The top of an outdoor lamp's column is open and needs closing for good. Take the seam on top of the uppermost ring as height 0.

That ring is 32 mm across outside. Its bore is 27.4 mm from 1 mm below the seam, narrows slightly further down, and widens to 28.2 mm at the mouth. On the axis, a steel tube ends 11.4 mm below the seam. Two leads, 1.7 mm across, loop over the tube's end and need the space above it.

The leads carry mains and the lamp has no earth, so nobody may reach them or the tube. Rain and sun fall straight on this piece, and it shows from every side. It carries no load beyond a passing hand. We build 100,000 lamps a year.

A plain lid with a short skirt does this. I mould it in black polycarbonate, in a simple two-plate tool parted at the rim's widest edge, 0.4 mm above the seam, and gated at the back, where the mark is least seen.

The skirt reaches 4 mm into the ring and is 27.2 mm across at the seam, narrowing to 27 mm. That leaves a thin gap for adhesive, which closes the seam against rain and means the cap can't be taken off to reach live leads.

The top is 2.2 mm thick and stands 3.2 mm above the seam. Its underside is 1 mm above the seam, so the leads have 12.4 mm over the tube's end. The skirt is only about 2 mm thick, close to the top's thickness, to avoid sink marks. The upper edge is rounded by 2.2 mm.

CAD program (OpenSCAD, mm):

```openscad
// Cap.

$fn = 96;

WALL = 2.2;
COLUMN_R = 16;
SEAM = 0.4;
CAP = 3.2;
SOCKET_R = 13.7;
FILLET = 2.2;

// The side leans in by 0.1 from the seam to the top.
LEAN = atan(0.1 / (CAP - SEAM));
FILLET_X = COLUMN_R - 0.1 - FILLET * tan((90 - LEAN) / 2);
STEPS = 24;

// A round body about z from its half section [radius, height].
module spun(section) {
    rotate_extrude() polygon(section);
}

// Rounded top edge, from the side up to the top face.
top_edge = [
    for (i = [0 : STEPS])
        let (a = LEAN + (90 - LEAN) * i / STEPS)
        [FILLET_X + FILLET * cos(a), CAP - FILLET + FILLET * sin(a)]
];

spun(concat(
    [[0, CAP - WALL], [11.3, CAP - WALL], [11.5, -4], [SOCKET_R - 0.2, -4],
     [SOCKET_R - 0.1, 0], [COLUMN_R - SEAM, 0], [COLUMN_R, SEAM]],
    top_edge,
    [[0, CAP]]
));
```
